Design the screw that meters stiff grease and sealant in a robot's dispenser. It is driven from above and pushes paste down. Heights are from the lower face of its thrust bearing, up positive.

- Bearing: bore Ø6, from 0 to 6.
- Coupling: 5 mm hexagon socket, from 7.5 to 14.5. The screw must slip out downward for service.
- Lip seal for a Ø8 shaft, from −3.5 to −7.5.
- Paste enters from the side through a Ø10 passage centred at −13, into a Ø15 chamber.
- Plastic sleeve, bore Ø10, from −17.5 to −53.3. Below it a Ø9 outlet opens, whose lip must keep the screw from dropping out.
- Speed up to 300 rpm, torque up to 0.4 N m, back pressure up to 10 bar.
- Output at least 20 ml a minute; a screw channel delivers about half of what it sweeps.
- Pastes may carry abrasive fillers.
- Yearly need: 250.

Abrasive paste and a rubbing seal call for a hard, stainless surface. I use 420: turned against a centre, hexagon milled, hardened to 50 HRC, then lands, journal and shank ground in one holding so that they run true.

The flight is Ø9.9 over a Ø7 root, with 7.5 mm pitch, 1.2 mm lands and 15° flanks. It sweeps 8.57 mm² × π × 8.45 = 0.23 ml a turn, 68 ml a minute at 300 rpm. Half of that still clears 20. Play in the sleeve is 0.05 mm a side.

The thread is right-handed, so turning anticlockwise seen from above feeds down. The Ø8 journal ends in a shoulder that passes 77 N of thrust at 10 bar to the bearing. A Ø6.8 neck below it leaves room at the inlet.

The shank is Ø5.99 and the hexagon 4.95 across, so both slide out. At 0.4 N m the hexagon sees about 18 MPa. The coned tip rests on the Ø9 lip if the screw drops.

The model, in build123d:

```python
"""Auger. Right-handed, so it feeds downward when it turns anticlockwise seen from above."""

import math
from build123d import *

EDGE = 0.3
BEARING_BORE = 6
SEAL_BORE = 8
SHANK_D, SHANK_L = BEARING_BORE - 0.01, 13.5  # slips out of bearing and coupling once outlet and liner are off
DRIVE_HEX, DRIVE_PLAY, DRIVE_L = 5, 0.05, 6.5
JOURNAL_L, AUGER_NECK_D, AUGER_NECK_L, AUGER_L, AUGER_TIP_L = 8.5, 6.8, 5.5, 54.5, 1.9
AUGER_D, AUGER_ROOT, AUGER_PITCH, AUGER_LAND, AUGER_FLANK = 9.9, 7, 7.5, 1.2, 15


def tan(degrees):
    return math.tan(math.radians(degrees))


def half_section(points):
    """A sketch in the XZ plane from (radius, z) corners, to be revolved about Z."""
    with BuildSketch(Plane.XZ) as section:
        Polygon(*points, align=None)
    return section.sketch


def auger_screw():
    """(radius, z) from the tip up to the journal."""
    land, neck, top = AUGER_D / 2, AUGER_NECK_D / 2, -JOURNAL_L - AUGER_NECK_L
    return [(land - AUGER_TIP_L, -AUGER_L), (land, AUGER_TIP_L - AUGER_L), (land, top), (neck, top), (neck, -JOURNAL_L)]


def auger_shaft():
    """(radius, z) from the journal up; the cone at the top finds the coupling's socket."""
    journal, shank = SEAL_BORE / 2, SHANK_D / 2
    return [(journal, -JOURNAL_L), (journal, -1), (journal - EDGE, 0), (shank, 0), (shank, SHANK_L - 1), (shank - 1, SHANK_L)]


AUGER_DEPTH = (AUGER_D - AUGER_ROOT) / 2
AUGER_FLOOR = AUGER_PITCH - AUGER_LAND - 2 * AUGER_DEPTH * tan(AUGER_FLANK)


def drive_outline():
    with BuildSketch() as outline:
        RegularPolygon((DRIVE_HEX - DRIVE_PLAY) / 2, 6, major_radius=False)
    return outline.sketch


start, split_z = -AUGER_L - AUGER_PITCH, -JOURNAL_L - AUGER_NECK_L / 2
root, half, flare = AUGER_ROOT / 2, AUGER_FLOOR / 2, (AUGER_DEPTH + EDGE) * tan(AUGER_FLANK)
turns = math.ceil((AUGER_L - JOURNAL_L - AUGER_NECK_L) / AUGER_PITCH + 0.5) + 1
with BuildPart() as turn:
    groove = half_section([(root, start - half), (AUGER_D / 2 + EDGE, start - half - flare), (AUGER_D / 2 + EDGE, start + half + flare), (root, start + half)])
    sweep(groove, Helix(AUGER_PITCH, AUGER_PITCH, AUGER_D / 2, (0, 0, start), mode=Mode.PRIVATE), is_frenet=True)
with BuildPart() as auger:
    revolve(half_section([(0, -AUGER_L), *auger_screw()[:-1], (AUGER_NECK_D / 2, split_z), (0, split_z)]), Axis.Z)
    for k in range(turns):
        with Locations((0, 0, k * AUGER_PITCH)):
            add(turn.part, mode=Mode.SUBTRACT)
    revolve(half_section([(0, split_z), (AUGER_NECK_D / 2, split_z), auger_screw()[-1], *auger_shaft(), (0, SHANK_L)]), Axis.Z)
    with BuildSketch(Plane.XY.offset(SHANK_L)):
        Circle(SHANK_D)
        add(drive_outline(), mode=Mode.SUBTRACT)
    extrude(amount=-DRIVE_L, mode=Mode.SUBTRACT)

result = auger.part
```
